The camera of a beginner's drone has a plain black housing, and its front needs a glossy trim that also keeps the lens from being scratched when the craft is set down on its nose. Seen from the front and measured from the lens's axis, the housing's flat front reaches 9.3 mm to either side, 10.9 up and 4.7 down, with its lower left corner cut off; the lens barrel is 6.0 mm across and stands 1.0 proud of that flat, to which the trim is glued. We need 200,000 a year.

Gloss and scratches decide the material: acrylic takes a high polish straight from the mould and is harder than polycarbonate. A flat core forms the back, which lies on the housing, and a polished cavity forms the front, so no later finishing is needed.

The plate is 17.1 x 15.4 mm and stays inside the flat on all sides, with its lower left corner following the housing's. Its field is 1.0 mm thick inside a rim of 1.3 mm. Round the lens a 6.2 mm hole clears the barrel by at least 0.1 mm all round, and a ring there rises to 1.5 mm. That is 0.5 mm beyond the barrel, so the ring touches a table first. The front also has a narrow bar and a smaller ring round a blind dummy lens. The outer edges have 2° of draft.

Two details serve the mould. The lens hole has 1° of draft, from 6.2 mm at the front to 6.25 mm at the back, as a straight hole would drag on its core pin over the full 1.5 mm. Below the lens, the ring and the rim alone would leave a groove 0.3 mm deep but only 0.01 to 0.09 mm wide, too thin for the mould's steel; it is filled to the rim's height over a width of 3 mm. Where the groove begins, at either end of the filling, it is 0.3 mm wide, as much as its depth.

CAD program (CadQuery, mm):

```python
"""Camera face. Glossy plate with a rim, a bar, and rings round the lens and the dummy lens.
The lens's axis is at x = 0, z = 19.6 and the housing's flat front at y = -75.3; the plate's front faces -y, and z points up."""

import math
import cadquery as cq

DRAFT = 1
CAM_Y = (-75.3, -59)
LENS_Z, LENS_D, SMALL_LENS = 19.6, 6, (2.4, 26.9)
FACE = [(9.2, 15, 1), (9.2, 30.4, 1.5), (-4.2, 30.4, 1), (-7.9, 18.4, 1.5), (-5.6, 15, 1.5)]


def slope(length, draft=DRAFT):
    return abs(length) * math.tan(math.radians(draft))


def outline(points, inset=0):
    """An outline (x, y, corner radius) drawn in on all sides; corner radii follow."""
    wire = cq.Wire.makePolygon([cq.Vector(x, y, 0) for x, y, _ in points], close=True)
    if inset:
        wire = wire.offset2D(-inset)[0]
    for x, y, r in points:
        corner = min(wire.Vertices(), key=lambda v: (v.Center() - cq.Vector(x, y, 0)).Length)
        wire = wire.fillet2D(max(r - inset, 0.2), [corner])
    return cq.Sketch().face(wire)


def front(offset):
    """A workplane that faces -y, with z up."""
    return cq.Workplane("XZ").workplane(offset=offset)


back = -CAM_Y[0]
plate = front(back).placeSketch(outline(FACE)).extrude(1.3, taper=2)
recess = front(back + 1).placeSketch(outline(FACE, 0.9)).extrude(1, taper=-10)

bar = front(back + 0.9).center(1.5, 24).rect(14.2, 0.6).extrude(0.4, taper=5)
lens_ring = front(back + 0.9).center(0, LENS_Z).circle((LENS_D + 1.4) / 2).extrude(0.6, taper=5)
small_ring = front(back + 0.9).center(*SMALL_LENS).circle(4.4 / 2).extrude(0.6, taper=5)
# fills the groove between the lens's ring and the rim, where it is too thin for the mould's steel
fill = front(back + 0.9).center(0, 15.9).rect(3, 1).extrude(0.4, taper=5)

# the lens hole is narrowest at the ring's top, 1.5 from the back, and widens toward the core
lens_hole = front(back - 1).center(0, LENS_Z).circle((LENS_D + 0.2) / 2 + slope(2.5)).extrude(3, taper=DRAFT)
small_hole = front(back + 1).center(*SMALL_LENS).circle(3 / 2).extrude(1, taper=-10)

result = (
    plate.cut(recess)
    .union(bar)
    .union(lens_ring)
    .union(small_ring)
    .union(fill)
    .cut(lens_hole)
    .cut(small_hole)
)
```
